- Runner under one side of a towed sonar cage; the vehicle stands and lands on two of them.
- Datum: cage nose = 0, measured aft; deck = height 0.
- Legs, 75 mm long fore and aft, come down to height 60, centred at 400, 1,215, 2,340 and 2,900.
- At 273 a sloping front piece of the same section joins it and rises forward at 40°. That piece's only hole, 8 mm in its underside, is at height 97; water below it runs back to the joint.
- The cage ends at 3,000.
- Guard hoops of 33.7 mm pipe are fixed to its outer side at height 40, at 790 and 2,510.
- Landing, this side's half of the load: 6 kN on one point, anywhere between the legs.
- Dives to 35 MPa, then stands on deck and must drain.
- Yearly need: two.

The longest clear span between legs is 1,050 mm. With 6 kN in its middle, and no help counted from the next spans, the moment is 6,000 × 1,050 / 4 = 1.58 kN m.

A 40 × 60 × 3 box in S235, standing on its narrow side, fills the 60 mm under the legs. It has 8.5 cm³, so the stress is 186 MPa, under the 235 MPa yield. Its upright side also takes the guard hoops.

The front end is cut at 20°, half of the 40° rise, so both pieces meet with equal faces. The tail end at 3,000 is square and stays open to the sea, with its edges broken by 0.4 mm. The length on the centreline is 2,727 mm.

Water would stay at the front end, so an 8 mm hole in the underside drains it, 30 mm behind the joint.

The part in build123d (millimetres):

```python
"""Skid. z points aft from the joint, 273 behind the cage nose; y points up from the centreline, 30 above the deck."""

from collections import namedtuple
from math import radians, tan
from build123d import *

Y = Vector(0, 1, 0)
Z = Vector(0, 0, 1)
UP = (Align.CENTER, Align.CENTER, Align.MIN)
Section = namedtuple("Section", "kind w h wall corner", defaults=(0,))
Bore = namedtuple("Bore", "at along d depth tap tap_depth", defaults=(0, 0))
Bar = namedtuple("Bar", "section length start end bores", defaults=((0, 0), (0, 0), ()))  # start, end: mitre and bevel
EDGE_BREAK = 0.4  # cut edges that a hand meets are ground off before the coat
LENGTH = 3000
SKID = Section("box", 40, 60, 3, 6)
RAKE, SKID_Y = 40, 273
FLOOD_D = 8
SKID_DRAIN_AT = 30


def drill(bores):
    for b in bores:
        with Locations(Plane(b.at, z_dir=b.along)):
            Cylinder(b.d / 2, b.depth, align=UP, mode=Mode.SUBTRACT)
            if b.tap:
                Cylinder(b.tap / 2, b.tap_depth, align=UP, mode=Mode.SUBTRACT)


def sawn(bar):
    """A length of stock along z with its two cuts and its holes."""
    kind, w, h, wall, corner = bar.section
    with BuildPart() as part:
        with BuildSketch(Plane.XY.offset(-w)):
            if kind == "channel":
                Rectangle(w, h, align=(Align.CENTER, Align.MIN))
                with Locations((0, wall)):
                    Rectangle(w - 2 * wall, h, align=(Align.CENTER, Align.MIN), mode=Mode.SUBTRACT)
            elif kind == "angle":
                Polygon((0, 0), (w, 0), (w, wall), (wall, wall), (wall, h), (0, h), align=None)
            elif kind == "tube":
                Circle(w / 2)
                Circle(w / 2 - wall, mode=Mode.SUBTRACT)
            elif kind == "box":
                RectangleRounded(w, h, corner)
                RectangleRounded(w - 2 * wall, h - 2 * wall, max(corner - wall, 0.5), mode=Mode.SUBTRACT)
            else:
                Rectangle(w, h)
        extrude(amount=bar.length + 2 * w)
        for z, (mitre, bevel), keep in ((0, bar.start, Keep.TOP), (bar.length, bar.end, Keep.BOTTOM)):
            split(bisect_by=Plane((0, 0, z), z_dir=(-tan(radians(mitre)), -tan(radians(bevel)), 1)), keep=keep)
        drill(bar.bores)
    return part.part


SKID_BAR = Bar(SKID, LENGTH - SKID_Y, start=(0, RAKE / 2), bores=[Bore((0, -SKID.h / 2, SKID_DRAIN_AT), Y, FLOOD_D, 8)])


def dressed(bar, *ends):
    """A sawn length whose ends at these z have their edges broken."""
    with BuildPart() as part:
        add(sawn(bar))
        cuts = part.faces().filter_by(GeomType.PLANE).filter_by(lambda f: abs(f.normal_at().Z) > 0.1)
        chamfer([e for z in ends for e in cuts.sort_by_distance(Z * z)[0].edges()], EDGE_BREAK)
    return part.part


result = dressed(SKID_BAR, SKID_BAR.length)
```
